We need 10,000 diaphragms a year for an air-operated pump. Each separates compressed air from acids, plating baths or waste water at 5 to 60 °C, and seals both to the outside.

The datum is the air cover's flat clamping face; heights are towards the liquid. At mid-stroke the inner plate's face is level with it.

- Rim: the fluid cover's lip lies at 2.5 mm, between radii of 103 and 107 mm. Outside it is a groove, to a radius of 114 mm, with its root at 7.5 mm.
- Centre: two plates of 69 mm radius stand 3 mm apart round a 24 mm collar. The inner one has a groove 2 mm deep, from 12 to 20.5 mm radius.

The plates move 20 mm each way, 23 mm at the last stop, up to 200 times a minute. Air and liquid normally balance. If an outlet ball leaks, 8.4 bar can act from the liquid side alone.

The sheet must move 23 mm either way across a 34 mm gap without being drawn taut. I mould a fold into it, which puts about 46 mm of sheet in the gap. It would draw taut only at √(46² − 34²) = 31 mm. The fold's bends have a 9 mm radius at mid-thickness, to spread the flexing.

It is injection moulded in TPE, 3 mm thick throughout the fold. A disc gate fills it from the centre hole, so no knit line crosses the fold; the disc is cut out afterwards.

The outer bead is 8.8 mm high in a 7.5 mm space, a squeeze of 15%, and its 5.4 mm width leaves room to spread. The lip also pinches the sheet by 0.5 mm. At the centre, a bead 3 mm deep sits in the 2 mm groove and is squeezed by 1 mm.

With liquid pressure alone at the outer stop, it bulges to a radius of about 28 mm: 0.84 × 28 / 3 = 7.8 MPa. That case, fold life and resistance to each liquid are to be tested.

The part in build123d (millimetres):

```python
"""Diaphragm. A rolling fold between two sealing beads; the plates squeeze only the centre bead."""

from math import radians, tan
from build123d import *

CHAMBER_R = 103
GROOVE_R = 114
PLATE_R = 69
DIAPHRAGM_T = 3
BEAD_H = 8.8
FOLD_R = 9
FOLD_ANGLE = 70
CENTRE_BEAD = (5, 3)
COLLAR_R = 12

t, bore, bead, (wide, high) = DIAPHRAGM_T, COLLAR_R, GROOVE_R - 0.8, CENTRE_BEAD
middle = (PLATE_R - 1 + CHAMBER_R) / 2
half = CHAMBER_R - middle - FOLD_R * tan(radians(FOLD_ANGLE / 2))
with BuildPart() as diaphragm:
    with BuildSketch(Plane.XZ):
        with BuildLine():
            FilletPolyline((bore + 1, t / 2), (middle - half, t / 2), (middle, t / 2 + half * tan(radians(FOLD_ANGLE))),
                           (middle + half, t / 2), (bead - 1, t / 2), radius=FOLD_R)
        trace(line_width=t)
        Polygon((bead - 5.4, 0), (bead, 0), (bead - 0.5, BEAD_H), (bead - 4.7, BEAD_H), align=None)
        Polygon((bore, -high), (bore + wide - 0.3, -high), (bore + wide + 0.3, t), (bore, t), align=None)
    revolve(axis=Axis.Z)

result = diaphragm.part
```
